A hemispherical lidar, 54 mm across and 34 mm high, needs a stand that lifts it 48 mm above a robot's flat plastic deck and keeps rain off it from above, with a free level view except toward the screen column beside it. Measured from the lidar's axis, the column's flat side is 119 mm away; the lidar has M3 threads at ±18 mm and a cable from the middle of its foot, which goes on through a 28 mm hole in the deck, and three 4.2 mm tapping screws come up through the 3 mm deck on a radius of 36 mm. It stands outdoors within reach of hands; 60 a year.

Foot, roof and the link between them make a shape that would need a costly mould, so at 60 a year it is printed standing, in one piece of black ASA.

The foot is 90 mm across and 48 mm high. It is hollow from below, which leaves a 5 mm floor for the lidar's two screws and a 14 mm cable hole. The ring around the hollow takes the tapping screws in 3.3 mm pilot holes, 14 mm deep.

The roof is also 90 mm across, so it covers the lidar with 18 mm to spare all round. A cone under it ends 4 mm above the dome. The roof's side runs straight down into a square-edged drip lip around the rim, 3 mm wide and 5 mm deep, so drops fall at least 15 mm outside the dome. With a 5 mm rounding there instead, the cone would begin only 1 mm inside it, and water that clings to the edge would run down the cone and drip on the lidar. The lip begins in the air, so it is printed on support, like the tip of the cone.

A single spine, 22 mm wide, joins both on the column's side. It hides about 39° of view, where the column is in the way already. It reaches to within 1 mm of the column, which stops the tower when someone leans on it.

CAD program (build123d, mm):

```python
"""Right tower."""

import math
from collections import namedtuple
from build123d import *

SKIN = 3
PITCH = {3: 0.5, 4: 0.7, 5: 0.8, 6: 1, 8: 1.25, 10: 1}
CLEAR = {3: 3.4, 4: 4.5, 5: 5.5, 6: 6.6, 8: 9}
TAPPING_PILOT = 3.3
UP = (0, 0, 1)
ON_BASE = (Align.CENTER, Align.CENTER, Align.MIN)
TOWER_Y = 263
TOWER_D = 90
TOWER_H = 148
TOWER_CAP = 22
TOWER_SPINE = 22
DRIP_LIP = (3, 5)  # width and depth
TOWER_SCREW_R = 36
DOME_LIDAR = (54, 34)
DOME_SEAT = 48
LIDAR_SCREW_X, LIDAR_HOLE, TOWER_FLOOR = 18, 14, 5
COL_HALF_W = 147
Bore = namedtuple("Bore", "at along d depth tap blind", defaults=(False, False))


def sin(degrees):
    return math.sin(math.radians(degrees))


def cos(degrees):
    return math.cos(math.radians(degrees))


def tan(degrees):
    return math.tan(math.radians(degrees))


def circle_of(radius, count, start=0):
    return [(radius * cos(start + 360 * k / count), radius * sin(start + 360 * k / count)) for k in range(count)]


def outline(*points, on=Plane.XY):
    """A polygon; a third number rounds that corner."""
    spots, corners = [Vector(*p[:2]) for p in points], []
    for k, (spot, point) in enumerate(zip(spots, points)):
        if len(point) == 2:
            corners.append([spot])
            continue
        back, ahead = ((other - spot).normalized() for other in (spots[k - 1], spots[(k + 1) % len(spots)]))
        half, radius = back.get_angle(ahead) / 2, point[2]
        corners.append([spot + back * radius / tan(half), spot + (back + ahead).normalized() * radius * (1 / sin(half) - 1), spot + ahead * radius / tan(half)])
    edges = [Edge.make_three_point_arc(*c) for c in corners if len(c) > 1]
    edges += [Edge.make_line(a[-1], b[0]) for a, b in zip(corners, corners[1:] + corners) if (a[-1] - b[0]).length > 1e-6]
    face = Face(Wire(edges))
    return on * (face if face.normal_at().Z > 0 else -face)


def drill(holes):
    """Cuts drilled holes. A blind one ends in the drill's point, three pitches under its thread."""
    tools = []
    for hole in holes:
        steps = [(0, -2), (hole.d / 2, -2), (hole.d / 2, hole.depth)]
        if hole.tap and hole.blind:
            core = (hole.d - PITCH[hole.d]) / 2
            steps += [(core, hole.depth), (core, hole.depth + 3 * PITCH[hole.d])]
        steps.append((0, steps[-1][1] + hole.blind * steps[-1][0] / tan(59)))
        tools.append(Plane(hole.at, z_dir=hole.along) * Solid.revolve(outline(*steps, on=Plane.XZ), 360, Axis.Z))
    add(tools, mode=Mode.SUBTRACT)


TOWER_SCREWS = circle_of(TOWER_SCREW_R, 3, 90)
lidar = DOME_LIDAR
seat = DOME_SEAT
cone = 40

r, under = TOWER_D / 2, TOWER_H - TOWER_CAP
with BuildPart() as part:
    Cylinder(r, seat, align=ON_BASE)
    fillet(part.edges().sort_by(Axis.Z)[-1], 5)
    tip = [(0, under - cone), (16, under - cone), (r - 6, under)] if cone else [(0, under)]
    inside, low = r - DRIP_LIP[0], under - DRIP_LIP[1]
    lip = [(inside, under), (inside, low), (r, low)]  # square-edged, so that water drips off before it reaches the cone
    revolve(outline(*tip, *lip, (r, TOWER_H, 12), (0, TOWER_H), on=Plane.XZ), Axis.Z)
    reach, front = TOWER_Y - COL_HALF_W + SKIN - 0.5, lidar[0] / 2 + 4
    extrude(outline((front, 0), (reach, 0), (reach, TOWER_H - 2), (20, TOWER_H - 2), (20, under + 2), (front, under + 2), on=Plane.YZ), TOWER_SPINE / 2, both=True)
    Cylinder(TOWER_SCREW_R - 8, seat - TOWER_FLOOR, align=ON_BASE, mode=Mode.SUBTRACT)
    drill([Bore((x, y, 0), UP, TAPPING_PILOT, 14) for x, y in TOWER_SCREWS])
    drill([Bore((x, 0, seat - TOWER_FLOOR), UP, d, 6) for x, d in ((0, LIDAR_HOLE), (-LIDAR_SCREW_X, CLEAR[3]), (LIDAR_SCREW_X, CLEAR[3]))])

result = part.part
```
